Design the front sheet of a cover box on the left end of a moving gantry. Datum: x outward from the machine's middle, y back from the beam's centre line, z from the floor.

1. It closes a box whose outer wall is at x = 1265, from z = 840 to 1140, with a top corner of 15.5 mm outer radius. It is welded to that box.
2. Inward it meets the beam's flat front cover, which ends at x = 882, with its face at y = -135 and its top at z = 1065. Both are screwed on separately and must not touch.
3. The head's cover sweeps past out to x = 941. It stays ahead of y = -166, and above z = 1085 it also passes over the box.
4. A bellows on the beam, above z = 1066 and out to x = 1082, stays visible and reachable.
5. Yearly need: 120, painted.

Two planes have to be joined. The box front can come forward only to y = -162, which leaves 4 mm to the passing head cover, while the beam's cover lies 27 mm further back. A slanted wing about 37 mm wide leads from one to the other. It ends 3 mm short of the beam's cover, so both can be fitted without touching.

Its height has a step as well. Near the beam the sheet stops at z = 1065, 20 mm under the head cover and just below the bellows. From x = 1049 to 1099 the edge rises to the full 1140 mm, with rounded corners. This rise hides the last 33 mm of the bellows from the front, up to about z = 1114 at its end; there it is seen and reached from above, where the box is open.

All this is one laser-cut blank of 1.5 mm DC01 with a single bend. The outer top corner is cut to the box's own radius, so the weld follows an even edge and grinds clean before powder coating.

CAD program (CadQuery, mm):

```python
"""Box front left.

The beam's centre line lies at y = 670 here. The sheet is drawn with x outward, then mirrored to negative x for the left end.
"""

import math

import cadquery as cq
from cadquery.selectors import NearestToPointSelector

THIN = 1.52
FASCIA_Y = 535
FASCIA_X = 882
FASCIA_TOP = 1065
BOX_X, BOX_Y, BOX_Z, BOX_R = (913, 1265), (508, 1045), (840, 1140), 14
BOX_NOTCH = (1049, 1099)


def length(span):
    return span[1] - span[0]


(inner, outer), (low, top), (foot, head) = BOX_X, BOX_Z, BOX_NOTCH
front_y, back_y = BOX_Y
middle_y, middle_z = sum(BOX_Y) / 2, sum(BOX_Z) / 2

# Section of the folded sheet, drawn in (x, y)
edge_x, edge_y = FASCIA_X + 3, FASCIA_Y - 2
bend = math.atan2(edge_y - front_y, inner - edge_x)
bend_x, bend_y = inner + THIN * math.tan(bend / 2), front_y + THIN
sheet = (
    cq.Workplane("XY", origin=(0, 0, low))
    .polyline([
        (edge_x, edge_y),
        (inner, front_y),
        (outer, front_y),
        (outer, bend_y),
        (bend_x, bend_y),
        (edge_x + THIN * math.sin(bend), edge_y + THIN * math.cos(bend)),
    ])
    .close()
    .extrude(length(BOX_Z))
    .edges(NearestToPointSelector((inner, front_y, middle_z))).fillet(2 * THIN)
    .edges(NearestToPointSelector((bend_x, bend_y, middle_z))).fillet(THIN)
)

# Outline of the end box, drawn in (x, z); the step leaves the bellows open
outline = (
    cq.Workplane("XZ", origin=(0, back_y, 0))
    .polyline([(0, low), (outer, low), (outer, top), (head, top), (foot, FASCIA_TOP), (0, FASCIA_TOP)])
    .close()
    .extrude(length(BOX_Y))
    .edges(NearestToPointSelector((outer, middle_y, top))).fillet(BOX_R + THIN)
    .edges(NearestToPointSelector((head, middle_y, top))).fillet(20)
    .edges(NearestToPointSelector((foot, middle_y, FASCIA_TOP))).fillet(5)
)

front = sheet.intersect(outline)

result = front.mirror("YZ")
```
